Fixed axle for a pair of track wheels on an outdoor robot. All positions are from its middle, and both ends are alike.
- Carrier: an arm, leg or block that holds it out to 7.5 or 8 mm each way, in 8.1 mm holes.
- Spacing sleeves, from there to 17.5 mm.
- Ball bearings with an 8 mm bore, from 17.5 to 24.5 mm. Their inner rings must be clamped tight.
- End caps press on the rings' outer faces. An M4 screw through each reaches 8.5 mm inward from that face.
- Load: up to 300 N at the middle of each bearing, both the same way, when the track pulls hardest.
- Water and mud; wheels must come off with a hex key.
- 3,600 a year.

The bearings set the diameter at 8 mm, so what is left is length, ends and strength. Across the rings' outer faces the stack measures 49 mm. I make the axle 48.5, so that the caps stop on the rings and never on the axle.

Each end has an M4 thread 10 mm deep. The screw uses 8.25 mm of it and can't bottom. The tapping drill ends 13.6 mm in, or 10.7 mm from the middle, so the rod is still solid where it leaves the carrier at 7.5 mm. That is where it bends most: 300 N x 13.5 mm over 50 mm³ gives 81 MPa, about a third of the yield of stainless 303.

This steel turns well and needs no plating, which would alter the bearing seats. The ends get 0.3 mm chamfers to start the bearings.

CAD program (CadQuery, mm):

```python
"""Axle, along Z. One end is at z = 0, so its middle is at z = 24.25."""

import math
import cadquery as cq

arm_t = 2.5
arm_gap = 10
arm_u = arm_gap / 2 + arm_t
axle_d = 8
wheel_bearing = (8, 12.5, 22, 7)
bearing_u = arm_u + arm_gap
wheel_u = bearing_u + wheel_bearing[3]
axle_l, axle_thread = 2 * wheel_u - 0.5, 10


def turned(profile):
    """A round piece about Z from its half section (radius, z)."""
    return cq.Workplane("XZ").polyline(profile).close().revolve(360, (0, 0, 0), (0, 1, 0))


edge_break = 0.3
tap_drill = {3: 2.5, 4: 3.3, 5: 4.2, 6: 5}


def tapped_end(size, depth):
    """The half section of a blind thread: radius and depth below its mouth."""
    core, end = tap_drill[size] / 2, depth + 3
    return [(size / 2, 0), (size / 2, depth), (core, depth), (core, end), (0, end + core * math.tan(math.radians(20)))]


d = axle_d
length = axle_l
low = 4
high = 4
depth = axle_thread

body = [
    (d / 2 - edge_break, 0),
    (d / 2, edge_break),
    (d / 2, length - edge_break),
    (d / 2 - edge_break, length),
]

result = turned(body + [(r, length - z) for r, z in tapped_end(high, depth)] + tapped_end(low, depth)[::-1])
```
